Between the front axle and the flywheel of a toy car made 200,000 times a year, one piece must take the drive from a bevel gear and step it up 4 to 1, at 35 mN m and up to 3,200 rpm. Heights are from the axle's line: the piece turns on a vertical 1.2 mm steel pin between thrust faces at 2.2 and 6.1, and meets an 11-tooth crown gear on the axle, 8 across, with a 60.5 degree tip cone, 22.5 degrees pressure angle and teeth filling 0.38 of the pitch, for a ratio of 11 to 8. The flywheel's pinion stands 9.0 away, from 4.2 to 7.4 high, with 9 teeth of module 0.4, 20 degrees, shifted by +0.6, and a tip radius of 2.38; the case leaves a radius of 7.8.

The ratios ask for 8 bevel teeth and 36 spur teeth. Both are moulded in one acetal piece, with the bore in the same mould half, so that they run true to each other.

The bevel teeth point down, from 2.3 to 4.4, and carry about 15 N at a mean radius of 2.3. Acetal is softer than a glass-filled gear would be, so these teeth fill 0.48 of the pitch. The spur wheel sits directly on their outer ends and supports them.

At the spur teeth the force is only about 5 N (35 mN m over 7.2), so a face of 1.6 is enough. They are shifted by −0.6, which balances the pinion's shift and keeps the centres at 9.0. The tip diameter of 14.9 clears the case. The bore is 1.28, for 0.08 of play on the pin, and the length of 3.7 leaves 0.2 between the thrust faces.

CAD program (CadQuery, mm):

```python
"""Compound gear. z = 0 lies on the front axle. The wheel shrouds the heels of the bevel teeth."""

from math import acos, asin, atan, cos, degrees, pi, radians, sin, tan
import cadquery as cq

LEAD_IN = 0.3
RUN_PLAY = 0.08
WHEEL_D = 12
AXLE_Y, AXLE_Z = 9, WHEEL_D / 2
CROWN_TEETH, BEVEL_TEETH, BEVEL_PRESSURE_ANGLE = 11, 8, 22.5
CROWN_TIP_CONE, BEVEL_TIP_CONE, ROOT_CLEARANCE = 60.5, 45, 4.5  # degrees
BEVEL_SHARE = 0.48
BEVEL_R, BEVEL_TOE = 4.2, 2.3
MODULE, PRESSURE_ANGLE, SHIFT, BACKLASH, TIP_CLEARANCE = 0.4, 20, 0.6, 0.1, 0.15
SPUR_TEETH = 36
PINION_TIP_R, SPUR_TIP_R = 2.38, 7.46
SPUR_Z, SPUR_W = 10.4, 1.6
PIN_D = 1.2


def bore(diameter, mouth, floor, lead_in=LEAD_IN, draft=0):
    """A hole along z that has this diameter at its floor, with a chamfer at its mouth."""
    way = 1 if floor > mouth else -1
    mouth_r = diameter / 2 + abs(floor - mouth) * tan(radians(draft))
    return (
        cq.Workplane("XZ")
        .polyline([(0, mouth), (mouth_r + lead_in, mouth), (mouth_r, mouth + way * lead_in), (diameter / 2, floor), (0, floor)])
        .close()
        .revolve(360, (0, 0), (0, 1))
    )


def tooth_ring(z, teeth, base_r, tip_r, root_r, flank, turn):
    """A ring of teeth with round roots, at height z. flank gives half a tooth's angle at a radius; the first tooth points along turn."""
    def at(radius, angle):
        return radius * cos(radians(angle)), radius * sin(radians(angle))

    step, half = 360 / teeth, flank(base_r)
    foot_r = root_r / (1 - 0.8 * sin(radians(step / 2 - half)))
    start_r, mid_r = min(foot_r, base_r), (2 * base_r + tip_r) / 3
    outline = cq.Workplane("XY", origin=(0, 0, z)).moveTo(*at(start_r, turn - half))
    for middle in (turn + k * step for k in range(teeth)):
        if foot_r < base_r:
            outline = outline.lineTo(*at(base_r, middle - half))
        # One arc stands for each involute flank
        outline = (
            outline
            .threePointArc(at(mid_r, middle - flank(mid_r)), at(tip_r, middle - flank(tip_r)))
            .lineTo(*at(tip_r, middle + flank(tip_r)))
            .threePointArc(at(mid_r, middle + flank(mid_r)), at(base_r, middle + half))
        )
        if foot_r < base_r:
            outline = outline.lineTo(*at(foot_r, middle + half))
        outline = outline.threePointArc(at(root_r, middle + step / 2), at(start_r, middle + step - half))
    return outline.close()


def spur_outline(z, teeth, shift, tip_r, mate_tip_r, backlash, turn):
    alpha, pitch_r = radians(PRESSURE_ANGLE), MODULE * teeth / 2
    base_r = pitch_r * cos(alpha)
    half = (MODULE * (pi / 2 + 2 * shift * tan(alpha)) - backlash) / (2 * pitch_r) + tan(alpha) - alpha

    def flank(radius):
        roll = acos(base_r / radius)
        return degrees(half - tan(roll) + roll)

    return tooth_ring(z, teeth, base_r, tip_r, AXLE_Y - mate_tip_r - TIP_CLEARANCE, flank, turn)


def bevel_teeth(teeth, mate_teeth, tip_cone, mate_tip_cone, share, toe, heel, radius, turn):
    """Straight bevel teeth with their apex at the origin, from z = toe to z = heel, cut down to a cylinder."""
    pitch = atan(teeth / mate_teeth)
    base = asin(sin(pitch) * cos(radians(BEVEL_PRESSURE_ANGLE)))
    cones = (base, radians(tip_cone), radians(90 - mate_tip_cone - ROOT_CLEARANCE))

    def involute(cone):
        return acos(min(cos(cone) / cos(base), 1)) / sin(base) - acos(min(tan(base) / tan(cone), 1))

    def section(z):
        def flank(r):
            return degrees(share * pi / teeth + involute(pitch) - involute(atan(r / z)))

        return tooth_ring(z, teeth, *[z * tan(cone) for cone in cones], flank, turn).val()

    blank = cq.Workplane("XY").cylinder(2 * heel + 1, radius).rotate((0, 0, 0), (0, 0, 1), turn)
    return cq.Workplane(obj=cq.Solid.makeLoft([section(toe), section(heel)], True)).intersect(blank)


heel = SPUR_Z - AXLE_Z
bevel = bevel_teeth(BEVEL_TEETH, CROWN_TEETH, BEVEL_TIP_CONE, CROWN_TIP_CONE, BEVEL_SHARE, BEVEL_TOE, heel, BEVEL_R, 180)
spur = spur_outline(heel, SPUR_TEETH, -SHIFT, SPUR_TIP_R, PINION_TIP_R, BACKLASH, 180 / SPUR_TEETH).extrude(SPUR_W)

result = bevel.union(spur).cut(bore(PIN_D + RUN_PLAY, BEVEL_TOE, heel + SPUR_W, LEAD_IN / 3))
```
